We need the rear plate of a small gauge movement. It holds the rear pivots of two shafts that run without oil, and joins the movement to a socket behind.

Datum: the pointer shaft's axis, X toward the sector's shaft, Y up.

- Pivots, both 0.66 mm across and 0.7 long from the shoulder: at (0, 0) and (9.3, 0). The gears depend on that distance.
- Two pillars with 1.4 mm spigots that spread to 1.9 at the rear: (6.06, ±3.81).
- M1.6 threads in the socket: (-6.66, -1.54) and (4.31, -9.22).

The socket's flat face is 17.6 mm across, centred on (0, -3.7); nothing may stand proud toward it. The housing's wall is at 12.8 mm radius. A moving piece passes the plate at 30 degrees, from 10.3 mm radius outward, and comes up to 0.7 mm nearer. The sector's shaft takes up to 2 N. 3,000 plates a year.

Dry pivots decide the material: nickel silver runs well against stainless steel without oil and doesn't rust. The plate is laser cut from 0.8 mm sheet, then its holes are finished in a jig and it is tumbled. Reaming both 0.7 mm pivot holes in one setting holds the 9.3 mm between the gears.

The outline is a four-cornered shape drawn round the two screws, the sector's shaft and the upper pillar, with 1.8 mm added all round. The pointer's shaft and the lower pillar fall inside it. This leaves at least 0.85 mm of metal beside any hole, and the lowest corner stays 0.8 mm from the housing.

At 0.8 mm the plate is thicker than the pivots are long, so they can't touch the socket. The pillar holes are countersunk to 1.9 mm at the rear, where the spread ends finish flush. The screw holes are 1.7 mm.

The model, in FreeCAD:

```python
"""Base plate."""

import math
import FreeCAD as App
import Part
from FreeCAD import Vector


def polar(radius, angle):
    a = math.radians(angle)
    return Vector(radius * math.cos(a), radius * math.sin(a), 0)


STEM_Y = -3.7
STEM = Vector(0, STEM_Y, 0)
MOUNT_HOLE = 1.7
MOUNT_R, MOUNT_ANGLES = 7, (162, 308)
MOUNTS = [polar(MOUNT_R, angle) for angle in MOUNT_ANGLES]
PLATE_T = 0.8
PLATE_EDGE = 1.8
PIVOT_D = 0.7
MODULE = 0.3
PINION_TEETH = 8
SECTOR_TEETH = 54
ARM_W = 1.8
CENTRES = MODULE * (PINION_TEETH + SECTOR_TEETH) / 2
ARBOR = Vector(CENTRES, 0, 0)
PILLAR_D, SPIGOT_D, STAKE_D = 2.2, 1.4, 1.9
PILLAR_REACH, STOP_SWING = 5, 26
PILLAR_ANGLE = STOP_SWING + math.degrees(math.asin((ARM_W + PILLAR_D) / 2 / PILLAR_REACH))
PILLARS = [ARBOR - polar(PILLAR_REACH, side * PILLAR_ANGLE) for side in (-1, 1)]

mounts = [STEM + at for at in MOUNTS]
corners = mounts + [ARBOR, PILLARS[0]]
outline = Part.Face(Part.makePolygon(corners + corners[:1]))
plate = outline.makeOffset2D(PLATE_EDGE).extrude(Vector(0, 0, PLATE_T))

holes = [Part.makeCylinder(MOUNT_HOLE / 2, PLATE_T, at) for at in mounts]
holes += [Part.makeCylinder(PIVOT_D / 2, PLATE_T, at) for at in (Vector(0, 0, 0), ARBOR)]
for at in PILLARS:
    holes.append(Part.makeCylinder(SPIGOT_D / 2, PLATE_T, at))
    # 90 degree countersink, open at the underside
    holes.append(Part.makeCone(STAKE_D / 2, 0, STAKE_D / 2, at))
for hole in holes:
    plate = plate.cut(hole)

result = plate
Part.show(result)
```
